- Finishes the top of the right-hand lift pillar of a patient couch, where a white cover leaves the pillar showing.
- Datum: rail centre line, top edge of the pillar wall, front face of the wall. Outward, up and forward are positive.
- Wall: 60 mm thick, from −67 to +73 mm. Two 9 mm through holes at −27 and +53, 18 below the top; nothing may show from the front.
- Lift carriage: 70 mm wide, stands 55 forward, rises to 43 below the top.
- Rail: 34 mm wide, ends 42 below the top.
- Opening in the cover: top edge at +7, outer edge at +87. The inner edge starts at −60 and leans 24° toward the couch as it goes down. The cover's face is 43 forward. The opening is open below; the cap ends 79 below the top, level with the floor of the cover's trough for the couch.
- The lift's moving plate passes 55 forward.
- Load: knocks and cleaning only. 40 a year.

The cap has to fill the cover's opening and still let the carriage rise into it. That makes it a thick plate with a notch from below. At 40 a year it is milled from aluminium 6061-T6 and painted; no tool is needed.

It is 45 mm thick, so it stands 2 mm proud of the cover and stays 10 mm behind the moving plate. Its outline follows the opening with a 2 mm gap, including the 24° inner end.

The notch is 88 mm wide, which leaves 9 mm on each side of the carriage. Its roof lies 40 mm below the wall's top, 3 mm above the carriage at its highest.

Two M8 threads, 22 mm deep, are tapped from behind in the solid part above the notch. Screws through the wall hold the cap, and its face stays closed.

The model, in CadQuery:

```python
"""Pillar cap right.

The origin lies on the floor, in the couch's middle plane, 125 behind the wall's front face; X is outward, Z up, and forward is -Y.
The brief's datum is at x = 312, y = -125, z = 595.
"""

import math
import cadquery as cq

PILLAR_X, PILLAR_TOP, PILLAR_SLOPE = (253, 397), 600, 24  # the dark cap on each of the lift's pillars: its top edge, and the lean of its inner end
PILLAR_Y = -170
PILLAR_BOTTOM = 516
CARRIAGE_W = 70
LIFT_WALL_Y = (-125, -65)
LIFT_EAR = (245, 595)
LIFT_RAIL_X = 312
LIFT_RAIL_Z = (30, 553)

TRIM_R = 7  # left by the router in the corners of a cut-out

SCREW_D, SCREW_LENGTH, SCREW_PITCH = 8, 80, 1.25
grip = LIFT_WALL_Y[1] - LIFT_WALL_Y[0]  # what a screw passes before its thread
thread_depth = math.ceil(SCREW_LENGTH - grip + 1.5 * SCREW_PITCH)

thickness = LIFT_WALL_Y[0] - PILLAR_Y
foot = PILLAR_X[0] - (PILLAR_TOP - PILLAR_BOTTOM) * math.tan(math.radians(PILLAR_SLOPE))
notch_w = CARRIAGE_W + 2 * 9
notch_top = LIFT_RAIL_Z[1] + 2

back = cq.Workplane("XZ", origin=(0, LIFT_WALL_Y[0], 0))

# Up the inner end of the right cap, over its top and down its outer end
cap = (
    back.polyline([
        (foot, PILLAR_BOTTOM),
        (PILLAR_X[0], PILLAR_TOP),
        (PILLAR_X[1], PILLAR_TOP),
        (PILLAR_X[1], PILLAR_BOTTOM),
    ])
    .close()
    .extrude(thickness)
    .edges("|Y and >Z")
    .fillet(TRIM_R)
)

# Notch for the carriage
notch = (
    back.center(LIFT_RAIL_X, PILLAR_BOTTOM)
    .rect(notch_w, 2 * (notch_top - PILLAR_BOTTOM))
    .extrude(thickness)
    .edges("|Y and >Z")
    .fillet(9)
)
cap = cap.cut(notch).edges("|Y and <Z").fillet(2)

# Tapped holes in the back
holes = (
    back.pushPoints([(x, LIFT_EAR[1] - 18) for x in (285, 365)])
    .circle(SCREW_D / 2)
    .extrude(thread_depth)
)

result = cap.cut(holes)
```
